For acceptance runs a robot carries a steel test weight in place of its gripper. This piece is the weight's upper end, which bolts to the robot.

The robot's face is horizontal and looks down. It has a centring recess 80 mm across and 8 mm deep, six M10 threads 20 mm deep on a 125 mm circle, and a 10 mm dowel on the same circle, midway between two threads, standing out by about 13 mm. Below hangs 100 kg. It is carried by a steel block of 80 by 60 mm in plan, joined for good to the middle of your piece. The weight is bolted to the block from below once your piece is on the robot, and comes off before it.

In a fast swing the weight pulls sideways with 2 kN, 177 mm below the face. It goes on and comes off at every site, with ordinary keys. 100 a year.

It is a disc with a spigot, so it is turned from mild steel, which also welds to the block below. Paint follows the welding, but the spigot, the flat face round it and the dowel's hole stay bare: a coat of 0.05 mm would add 0.1 mm to the spigot, which has only 0.04 mm of play, and would take 0.1 mm from the hole, which is all the play it has.

The disc is 160 mm across and 24 mm thick. The spigot is 79.96 mm across and 5 mm high. It slides into the recess by hand and stops 3 mm short of its floor, so the flat faces meet.

Six 11 mm holes take the screws from below. With 24 mm of steel, an M10 x 40 gets 16 mm of thread. The sideways pull tips the flange with 2,000 × 0.177 = 354 N m. The worst screw then sees 2 × 354 / (6 × 0.0625) = 1.9 kN, plus its share of the weight, which is little for an M10.

The block's corners reach 50 mm from the middle and the screw heads begin at 54.5 mm, so a key still gets in. The dowel's hole is 10.1 mm, since the spigot already does the centring.

The model, in build123d:

```python
"""Weight flange."""

from collections import namedtuple
from math import cos, radians, sin, tan
from build123d import *

Holes = namedtuple("Holes", "points way d depth tapped sunk pitch", defaults=(None, None, None))
PZ = (0, 0, 1)
NZ = (0, 0, -1)


def polar(r, angle, x=0, y=0):
    return x + r * cos(radians(angle)), y + r * sin(radians(angle))


def circle(r, count, start=0, x=0, y=0):
    return [polar(r, start + 360 * k / count, x, y) for k in range(count)]


def level(points, z):
    return [(x, y, z) for x, y in points]


LEAD = 0.8
COARSE = {3: 0.5, 4: 0.7, 5: 0.8, 6: 1, 8: 1.25, 10: 1.5, 12: 1.75, 16: 2, 20: 2.5, 24: 3}
CLEAR = {3: 3.4, 4: 4.5, 5: 5.5, 6: 6.6, 8: 9, 10: 11, 12: 13.5, 16: 17.5, 24: 26}
DRILL_POINT = {"reamed": 0.3, "bored": 0.18}  # its length under a pin's hole, in diameters
SLIP = 0.04
TOOL_RECESS = (80, 8)
TOOL_CIRCLE = 125
TOOL_DOWEL = Holes(level([polar(TOOL_CIRCLE / 2, 90)], 0), NZ, 10, 13, "reamed")
WEIGHT_PLATE = (160, 24)
RELIEF = 2.4  # thread relief, on the diameter


def turned(*points):
    """A half section (r, z), or (r, z, corner radius), revolved about z."""
    with BuildPart() as body:
        with BuildSketch(Plane.XZ) as section:
            with BuildLine():
                Polyline(*[p[:2] for p in points], close=True)
            make_face()
            for r, z, radius in (p for p in points if len(p) == 3):
                fillet(section.vertices().sort_by_distance((r, z, 0))[0], radius)
        revolve(axis=Axis.Z)
    return body.part


def shaft_profile(start, steps):
    """The half section of a stepped shaft, with a lead-in on every outside corner."""
    points, radii = [(0, start)], [0] + [d / 2 for d, _ in steps] + [0]
    for before, r, after, (_, end) in zip(radii, radii[1:], radii[2:], steps):
        points += [(r - LEAD, start), (r, start + LEAD)] if r - before > LEAD and abs(r - before - RELIEF / 2) > 0.05 else [(r, start)]
        points += [(r, end - LEAD), (r - LEAD, end)] if r - after > LEAD and abs(r - after - RELIEF / 2) > 0.05 else [(r, end)]
        start = end
    return points + [(0, start)]


def drilled(*groups):
    """What drills, counterbores and taps take away; threads stand at their major diameter."""
    cutters = []
    for points, way, d, depth, tapped, sunk, pitch in groups:
        section = [(0, 1), (sunk[0] / 2, 1), (sunk[0] / 2, -sunk[1]), (d / 2, -sunk[1])] if sunk else [(0, 1), (d / 2, 1)]
        if tapped == "blind":
            pitch = pitch or COARSE[d]
            core, floor = (d - pitch) / 2, depth + 2 * pitch
            section += [(d / 2, -depth), (core, -depth), (core, -floor), (0, -floor - core * tan(radians(20)))]
        elif tapped in DRILL_POINT:
            section += [(d / 2, -depth), (0, -depth - DRILL_POINT[tapped] * d)]
        else:
            section += [(d / 2, -depth - 1), (0, -depth - 1)]
        cutter = turned(*section)
        cutters += [Plane(p, z_dir=way).location * cutter for p in points]
    return cutters


WEIGHT_FLANGE = (-WEIGHT_PLATE[1], [(WEIGHT_PLATE[0], 0), (TOOL_RECESS[0] - SLIP, 5)])
WEIGHT_SCREWS = Holes(level(circle(TOOL_CIRCLE / 2, 6), -WEIGHT_PLATE[1]), NZ, CLEAR[10], WEIGHT_PLATE[1])
WEIGHT_DOWEL = Holes(TOOL_DOWEL.points, PZ, 10.1, WEIGHT_PLATE[1] + 3, "reamed")

with BuildPart() as flange:
    add(turned(*shaft_profile(*WEIGHT_FLANGE)))
    add(drilled(WEIGHT_SCREWS, WEIGHT_DOWEL), mode=Mode.SUBTRACT)

result = flange.part
```
